Link chain runs up one side of a hoist's pocket wheel, over the top and down the other side. Something must keep it in the pockets, above all on the slack side, where nothing pulls it down.

Measure from the wheel's axis and its mid-plane.

- Wheel: 88 mm across, 36 mm wide.
- Chain on the wheel: links lying flat reach radius 46.3 and are 26 mm wide; upright links reach radius 55.1 and are 7.94 mm thick.
- Both straight runs hang vertically, 42.3 mm either side of the axis.
- The frame's side walls are at ±21 mm. Two 8 mm pins cross between them at (±66, −20).
- Free height above the axis: 68 mm. Another part begins 64 mm below it; only its thin fin reaches up into the wheel's groove.
- The motor's shaft, 17 mm thick, turns between the same walls, parallel to the wheel's axis, at (70.3, 21) on the load side.
- Foundry dust, dry chain, occasional jams.
- Yearly need: 1,500.

The chain has two profiles, so the guide has two: a bore of 47.5 mm radius over the flat links and a groove of 56.5 mm radius, 11 mm wide, for the upright ones. That leaves 1.2 mm, 1.4 mm and 1.5 mm a side. Little enough that a link can't climb out of its pocket, enough for dust.

The shape is a horseshoe over the top half of the wheel, with straight legs 30 mm down, so that a link is already lined up when it reaches the wheel. Outside it is 62 mm in radius, which passes the motor's shaft by 2.9 mm, with the crown flattened at 61 mm; the thinnest wall, behind the groove, is 4.5 mm.

A blind-sided inner groove on a horseshoe is slow to mill, so I investment-cast it in 42CrMo4, which stands the rubbing and a jammed link. Lugs of 10 mm radius take the pins in 8.5 mm holes; the play lets the pins slide through from outside. At 40.4 mm wide it slides between the walls.

CAD program (OpenSCAD, mm):

```openscad
// Chain guide.

$fn = 192;

GUIDE_PINS = [[-66, -20], [66, -20]];  // from the sprocket
GUIDE_PIN = 8;
PIN_PLAY = 0.5;
GUIDE_HALF = 20.2;
GUIDE_R = 62;
GUIDE_BORE = 47.5;
GUIDE_GROOVE = [56.5, 11];
GUIDE_FOOT = -30;

eps = 0.01;

module guide_outline() {
    top = GUIDE_R - 1;
    intersection() {
        circle(r = GUIDE_R);
        translate([-1.5 * GUIDE_R, GUIDE_FOOT])
            square([3 * GUIDE_R, top - GUIDE_FOOT]);
    }
    // legs
    translate([-GUIDE_R, GUIDE_FOOT])
        square([2 * GUIDE_R, -GUIDE_FOOT]);
    // lugs
    for (p = GUIDE_PINS)
        translate(p) circle(r = 10);
}

// A round opening that runs out through the foot.
module opening(radius, width) {
    linear_extrude(height = width, center = true) {
        circle(r = radius);
        translate([-radius, -GUIDE_R])
            square([2 * radius, GUIDE_R]);
    }
}

// A horseshoe round the sprocket, with a groove for the upright links.
module guide_casting() {
    difference() {
        linear_extrude(height = 2 * GUIDE_HALF, center = true)
            guide_outline();
        opening(GUIDE_BORE, 2 * GUIDE_HALF + 2 * eps);
        opening(GUIDE_GROOVE[0], GUIDE_GROOVE[1]);
    }
}

difference() {
    guide_casting();
    for (p = GUIDE_PINS)
        translate(p)
            cylinder(d = GUIDE_PIN + PIN_PLAY, h = 2 * GUIDE_HALF + 2 * eps, center = true);
}
```
